Design the eye that joins a counterbalance cylinder's rod to a crank on a robot's link arm.

From the centre of its bearing:

- Spherical plain bearing: outer ring Ø62 × 22 mm, inner ring 28 mm wide, held so that it can be replaced.
- A Ø50 spacer and the pivot pin's Ø50 head bear on the inner ring, one from each side.
- The crank's face is 25 mm from the middle plane.
- The rod's shoulder is 125 mm away; its M24 × 2 stub is 28 mm long and pulled up to 100 kN.
- Working pull up to 47 kN, always in tension, swinging with the arm.
- Hosed-down hall; 400 a year.

A flat eye with a shank is cut from S355 plate and milled; 36 mm of thickness keeps it 7 mm clear of the crank.

The eye is Ø90. Beside the bearing about 1,040 mm² of steel remains, so 47 kN gives 45 MPa, low enough for a load that never stops changing.

The bearing is pressed in from one face against a shoulder and kept by a circlip in a Ø65 groove, so it comes out again without cutting. The shoulder is bored Ø56. That supports the outer ring and still lets the Ø50 spacer or pin head reach the inner ring.

The shank is 46 mm wide, which leaves 11 mm beside the M24 thread and 6 mm above and below it. The thread is 31 mm deep, so the rod seats on its shoulder before the stub reaches the bottom. Fillets of 12 mm lead the shank into the eye.

The model, in OpenSCAD:

```openscad
// Rod eye.

$fn = 180;
eps = 0.01;

LEAD_IN = 1;
ROD_EYE_L = 125;
EYE_T = 36;
ROD_THREADS = [32, 28];
PIVOT_RACE = 62;
RACE_W = 22;

ROD_EYE = [90, 46, ROD_EYE_L];

// DIN 472
RACE_DEPTH = (EYE_T + RACE_W) / 2;
RACE_SHOULDER = 56;
CLIP_GROOVE = 65;
CLIP_GROOVE_W = 2.15;

RACE_SEAT = PIVOT_RACE - 0.035;  // N7

// A tapped hole from z = 0 upwards, with three pitches of core beyond the thread.
module tapped(size, thread, pitch) {
    translate([0, 0, -eps]) {
        cylinder(h = thread + eps, d = size);
        cylinder(h = thread + 3 * pitch + eps, d = size - pitch);
    }
}

// A bore with its lead-in, from z = 0 downwards.
module seat(d, depth) {
    rotate_extrude()
        polygon([
            [0, -depth],
            [d / 2, -depth],
            [d / 2, -LEAD_IN],
            [d / 2 + LEAD_IN, 0],
            [d / 2 + LEAD_IN, eps],
            [0, eps]
        ]);
}

module eye_outline(d, shank, length) {
    // Fillets where the shank meets the eye
    offset(r = -12) offset(delta = 12) {
        circle(d = d);
        translate([0, -shank / 2]) square([length, shank]);
    }
}

module race_seat() {
    translate([0, 0, EYE_T / 2]) seat(RACE_SEAT, RACE_DEPTH);
    translate([0, 0, -EYE_T]) cylinder(h = EYE_T, d = RACE_SHOULDER);
    translate([0, 0, RACE_W / 2]) cylinder(h = CLIP_GROOVE_W, d = CLIP_GROOVE);
}

difference() {
    linear_extrude(height = EYE_T, center = true)
        eye_outline(ROD_EYE[0], ROD_EYE[1], ROD_EYE[2]);
    race_seat();
    translate([ROD_EYE_L, 0, 0]) rotate([0, -90, 0])
        tapped(24, ROD_THREADS[1] + 3, pitch = 2);
}
```
